Design the piece that joins a drone's rotor motor to its arm tube and houses the speed controller. Origin on the tube's axis under the rotor; x outward, z up.
- Tube: carbon with an insulating glass outer ply, which keeps aluminium from corroding on it in the wet, 50 outside, 46 inside, ending at x = -72.4, with a 5.1 mm cross hole along y at x = -100. A 3 mm seal on its end is to be squeezed to 2.4.
- Motor: foot at z = 26, bore 52, four M6 on a 63 mm circle at 45°.
- Controller: 98 x 48 x 27, centred at x = 1, hung on a lid that closes the housing at z = -29.
- Motor socket: needs a slot 29 (along y) x 11 at x = 46, and M3 screws at y = ±19.
- Two 6.5 mm leads and one of 4 mm arrive through the tube, up to 14.5 mm above its axis.
- A cap above takes two M4 screws at (-92, ±5.5), z = 39.
- Thrust 550 N up, torque 40 N m. Rain. 400 a year.

One milled piece of 6061 does both jobs, so no extra joint lies between motor and tube. Thrust bends the grip by 550 × 0.15 = 82.5 N m at its mouth.

The bore is 80 mm deep and ends in a shoulder at x = -70, which gives the seal its 2.4 mm. A 2 mm slit and two M5 screws clamp the tube without play. An M5 cross bolt in a close 5.1 mm hole keeps the rotor upright if the clamp slackens. Behind the shoulder a 32 mm throat passes the leads.

The housing is open underneath, so the cutter reaches all of its inside from one side. Its walls are 3.5 mm, wide enough for a gasket, and thicken at the corners for four M4 lid screws. The roof is 6 mm because the motor hangs on it. A spigot 51.85 mm across and 3 mm high centres the motor's foot.

The model, in build123d:

```python
"""Motor mount."""

import math
from build123d import *

CLEAR = {3: 3.4, 4: 4.5, 5: 5.5, 6: 6.6, 8: 9}
PITCH = {3: 0.5, 4: 0.7, 5: 0.8, 6: 1, 8: 1.25}
TAP_DRILL = {3: 2.5, 4: 3.3, 5: 4.2, 6: 5, 8: 6.8}
LEAD_IN = 0.5
FITTED = 5.1  # the close holes of the arms' cross bolts, which set each rotor upright within 0.4 degrees
BARREL_R = 28.5
BARREL_FLAT = 4
TUBE_D = 50
TUBE_GRIP = 80
TUBE_THROAT = 32
EAR_TOP, EAR_HALF, EAR_SCREW, SLIT, SAW_D = 39, 10, 32, 2, 63
MOUNT_END = -150
BAY = (-70, 62, 38)  # controller bay: from x, to x, half width
BAY_Z, BAY_WALL, BAY_ROOF = (-29, 26), 3.5, 6
MOUNT_SCREWS, MOUNT_BOLT, CAP_SCREWS = (-140, -119), -100, [(-92, -5.5), (-92, 5.5)]
LID_SCREWS = [(x, s * y) for x, y in ((-63, 31.5), (51, 27)) for s in (-1, 1)]
PHASE_X = 46
PHASE_SLOT = (29, 11)
PHASE_SCREWS = [(PHASE_X, y) for y in (-19, 19)]
HUB_BORE = 52
HUB_PCD = 63
UP, DOWN = (Align.CENTER, Align.CENTER, Align.MIN), (Align.CENTER, Align.CENTER, Align.MAX)
CUT = Mode.SUBTRACT


def sin(a):
    return math.sin(math.radians(a))


def cos(a):
    return math.cos(math.radians(a))


def tan(a):
    return math.tan(math.radians(a))


def polar(r, a):
    return r * cos(a), r * sin(a)


def circle_of(pcd, count, first=45):
    return [polar(pcd / 2, first + k * 360 / count) for k in range(count)]


def at(x, y, z, up=(0, 0, 1)):
    """A place whose z axis points along up."""
    return Location(Plane((x, y, z), x_dir=(0, 1, 0) if abs(Vector(up).normalized().X) > 0.99 else Vector(1, 0, 0).project_to_plane(Plane((0, 0, 0), z_dir=up)), z_dir=up))


def face_of(corners):
    """A face from corners (arrive, middle, leave) that are joined by straight lines."""
    edges = []
    for (a, middle, b), (c, _, _) in zip(corners, corners[1:] + corners[:1]):
        if (b - a).length > 1e-6:
            edges.append(Edge.make_three_point_arc(a, middle, b))
        if (c - b).length > 1e-6:
            edges.append(Edge.make_line(b, c))
    face = Face(Wire(edges))
    return face if face.normal_at().Z > 0 else -face


def outline(points):
    """A polygon through (x, y) or (x, y, corner radius)."""
    corners = []
    for before, here, after in zip(points[-1:] + points[:-1], points, points[1:] + points[:1]):
        p, r = Vector(here[:2]), here[2] if len(here) > 2 else 0
        u, v = (Vector(before[:2]) - p).normalized(), (Vector(after[:2]) - p).normalized()
        half = u.get_angle(v) / 2
        corners.append((p + u * r / tan(half), p + (u + v).normalized() * (r / sin(half) - r), p + v * r / tan(half)) if r else (p, p, p))
    return face_of(corners)


def belt(wheels):
    """The outline that a belt takes round circles (x, y, radius), given anticlockwise."""
    runs = [math.degrees(math.atan2(b[1] - a[1], b[0] - a[0]) - math.acos((a[2] - b[2]) / math.dist(a[:2], b[:2]))) for a, b in zip(wheels, wheels[1:] + wheels[:1])]
    return face_of([tuple(Vector(x, y) + Vector(polar(r, a + (b - a) % 360 * share)) for share in (0, 0.5, 1)) for (x, y, r), a, b in zip(wheels, runs[-1:] + runs, runs)])


def both_flanks(half):
    """A half outline and its mirror image in y."""
    return half + [(p[0], -p[1], *p[2:]) for p in half[::-1]]


def holes(places, d, depth):
    """Holes down each place's z axis."""
    with Locations(*places):
        Cylinder(d / 2, depth, align=DOWN, mode=CUT)


def tapped(places, m, depth):
    """Blind threads, with the tap drill two pitches deeper."""
    holes(places, m, depth)
    holes(places, TAP_DRILL[m], depth + 2 * PITCH[m])


def lead_in(places, d):
    with Locations(*places):
        Cone(d / 2 - LEAD_IN, d / 2 + LEAD_IN, 2 * LEAD_IN, align=DOWN, mode=CUT)


def posts(places, d, height):
    with Locations(*places):
        Cylinder(d / 2, height, align=UP)


def level(z, points, up=(0, 0, 1)):
    return [at(x, y, z, up) for x, y in points]


X, Y, Z = Vector(1, 0, 0), Vector(0, 1, 0), Vector(0, 0, 1)


def barrel_wheels(*corners):
    return [(sx * BARREL_FLAT, sy * BARREL_FLAT, BARREL_R - BARREL_FLAT) for sx, sy in corners]


def saw_cut(start, end, floor):
    """What a slitting saw takes out as it runs along x from start to end, with its rim at y = floor."""
    return belt([(start, floor + SAW_D / 2, SAW_D / 2), (end, floor + SAW_D / 2, SAW_D / 2)])


SLIT_FLOOR = 22
MOUNT_SLIT = -128


def bay_outline():
    return outline(both_flanks([(BAY[1], BAY[2], 18), (BAY[0], BAY[2], 3)]))


def bay_room():
    x0, x1, y = BAY[0] + BAY_WALL, BAY[1] - BAY_WALL, BAY[2] - BAY_WALL
    return outline(both_flanks([(x1, y - 22, 9), (x1 - 22, y, 9), (x0 + 15, y, 9), (x0, y - 15, 9)]))


def mount_barrel(grow=0):
    wheels = [(EAR_HALF - 1, EAR_TOP - 2, 2), (1 - EAR_HALF, EAR_TOP - 2, 2), *barrel_wheels((-1, 1), (-1, -1), (1, -1), (1, 1))]
    return belt([(y, z, r + grow) for y, z, r in wheels])


def phase_slot(play=0):
    with BuildSketch(Plane.XY.offset(BAY_Z[1])) as slot:
        with Locations((PHASE_X, 0)):
            SlotOverall(PHASE_SLOT[0] - play, PHASE_SLOT[1] - play, rotation=90)
    return slot.sketch


with BuildPart() as mount:
    extrude(Plane.XY.offset(BAY_Z[0]) * bay_outline(), BAY_Z[1] - BAY_Z[0])
    extrude(Plane.YZ.offset(MOUNT_END) * mount_barrel(), BAY[0] - MOUNT_END)
    posts([at(0, 0, BAY_Z[1])], HUB_BORE - 0.15, 3)
    extrude(Plane.XY.offset(BAY_Z[0]) * bay_room(), BAY_Z[1] - BAY_ROOF - BAY_Z[0], mode=CUT)
    mouth = at(MOUNT_END, 0, 0, -X)
    holes([mouth], TUBE_D, TUBE_GRIP)
    lead_in([mouth], TUBE_D)
    holes([mouth], TUBE_THROAT, BAY[0] + 8 - MOUNT_END)
    extrude(Plane.XZ * saw_cut(MOUNT_END - SAW_D, MOUNT_SLIT, SLIT_FLOOR), SLIT / 2, both=True, mode=CUT)
    holes([at(x, 30, EAR_SCREW, Y) for x in MOUNT_SCREWS], 10, 30 - EAR_HALF)
    holes([at(x, 30, EAR_SCREW, Y) for x in MOUNT_SCREWS], CLEAR[5], 30)
    holes([at(x, 0, EAR_SCREW, Y) for x in MOUNT_SCREWS], 5, 30)
    holes([at(MOUNT_BOLT, 30, 0, Y)], FITTED, 60)
    holes(level(BAY_Z[1], circle_of(HUB_PCD, 4)), CLEAR[6], BAY_ROOF)
    extrude(phase_slot(), -BAY_ROOF, mode=CUT)
    holes(level(BAY_Z[1], PHASE_SCREWS), CLEAR[3], BAY_ROOF)
    tapped(level(BAY_Z[0], LID_SCREWS, -Z), 4, 9)
    tapped(level(EAR_TOP, CAP_SCREWS), 4, 8)

result = mount.part
```
